This is the fixed main beam of a waterjet machine. A carriage runs along its front face and holds an arm that reaches out over the tank. The carriage side weighs 320 kg and twists the beam with 4.2 kN m; the nozzle is 2.3 m from the beam's axis, and every bit of twist lowers it.

Datum: middle of the length, middle of the height, front face. End plates stand 4280 mm apart, with a 12 mm welded cap inside each. Rail bars, 40 wide, go on the front at 110 above and below. Inside the left end sits an 80 mm square motor, 135 long, its axis 50 behind the front and 67 up. Two props bear on the underside at x = -1100 and 1100, 70 behind the front. Stiffening ribs go inside at 367 mm pitch, eleven in all. End-switch leads enter the front at x = -1960 and 1960, 68 up. Cables in 25 mm grommets enter from below at x = -2060 and 2060, 70 behind the front. One each for 40 machines a year.

Twist governs here, so the section has to be closed and wide. I take rectangular tube 300 x 200 x 8 in S235, with a torsion constant of 104 million mm4. With the carriage at mid length the beam turns by 4.2 kN m x 4256/4 / GJ = 0.54 mrad, and the nozzle drops about 1.2 mm. A 200 x 200 x 8 tube would drop it 2.3 mm. The 300 mm side stands upright, which leaves 40 mm of face outside each rail's centre line, and the motor fits inside.

The tube is sawn to 4256 mm, the gap between the end plates less two caps. Ribs can't be welded from inside a tube this long, so each gets eight 12 mm holes, two per side, through which it is plug-welded; those under the rail bars are filled before the bars go on. The switch leads get 10.5 mm holes and the cables from below 25 mm ones. The front needs no machining, because the rail bars are ground after welding.

The part in CadQuery (millimetres):

```python
"""Beam. x runs from the tube's left end, 2128 left of the datum; y is up from the middle of the height, and the front face is z = 0, looking toward +z."""

import cadquery as cq

PROP_X = 1100
TUBE_H, TUBE_WALL = 300, 8
PLUG_D = 12
PLUG_W = 35
RIB_X = [k * PROP_X / 3 for k in range(-5, 6)]  # one stands over each prop
CAP_T = 12
RAIL_V = 110
EAR_V = 68
OVERTRAVEL = 12  # from the end of the cutting area to the buffer: the way to stop from full speed
FRAME_T = 5
FRAME_X = -2140
LENGTH, WIDTH = 4280, 200
AT = 2885
TRAVEL = (-2575 - OVERTRAVEL, 1085 + OVERTRAVEL)
COLLAR = 268
SLOT = -70
WAY_D = 25  # cable holes
BEAM_WAY_X = 2060  # one at each end
BOTH = (-1, 1)


def bar(w, h, r):
    return (
        cq.Workplane("XY", origin=(0, 0, -WIDTH / 2))
        .box(TUBE_LENGTH, w, h, centered=(False, True, True))
        .edges("|X")
        .fillet(r)
    )


def sensor_ways():
    """The saddle's edge comes over an end switch 1 mm past the cutting area."""
    return [AT + end - way * (COLLAR / 2 - FRAME_T - OVERTRAVEL + 1) for end, way in zip(TRAVEL, (1, -1))]


def on_tube(x):
    """From the beam's first end to a place along the machine."""
    return x - FRAME_X - CAP_T


TUBE_LENGTH = LENGTH - 2 * CAP_T

tube = bar(TUBE_H, WIDTH, 2 * TUBE_WALL).cut(
    bar(TUBE_H - 2 * TUBE_WALL, WIDTH - 2 * TUBE_WALL, TUBE_WALL)
)

sensor_holes = (
    cq.Workplane("XY")
    .pushPoints([(u - CAP_T, EAR_V) for u in sensor_ways()])
    .circle(10.5 / 2)
    .extrude(-TUBE_WALL)
)
cable_holes = (
    cq.Workplane("XZ", origin=(0, -TUBE_H / 2, 0))
    .pushPoints([(on_tube(s * BEAM_WAY_X), SLOT) for s in BOTH])
    .circle(WAY_D / 2)
    .extrude(-TUBE_WALL)
)
tube = tube.cut(sensor_holes).cut(cable_holes)

# the ribs are plug-welded through these, which fills them
face_plugs = (
    cq.Workplane("XY")
    .pushPoints([(on_tube(x), s * RAIL_V) for x in RIB_X for s in BOTH])
    .circle(PLUG_D / 2)
    .extrude(-WIDTH)
)
edge_plugs = (
    cq.Workplane("XZ", origin=(0, TUBE_H / 2, 0))
    .pushPoints([(on_tube(x), w) for x in RIB_X for w in (-PLUG_W, PLUG_W - WIDTH)])
    .circle(PLUG_D / 2)
    .extrude(TUBE_H)
)
result = tube.cut(face_plugs).cut(edge_plugs)
```
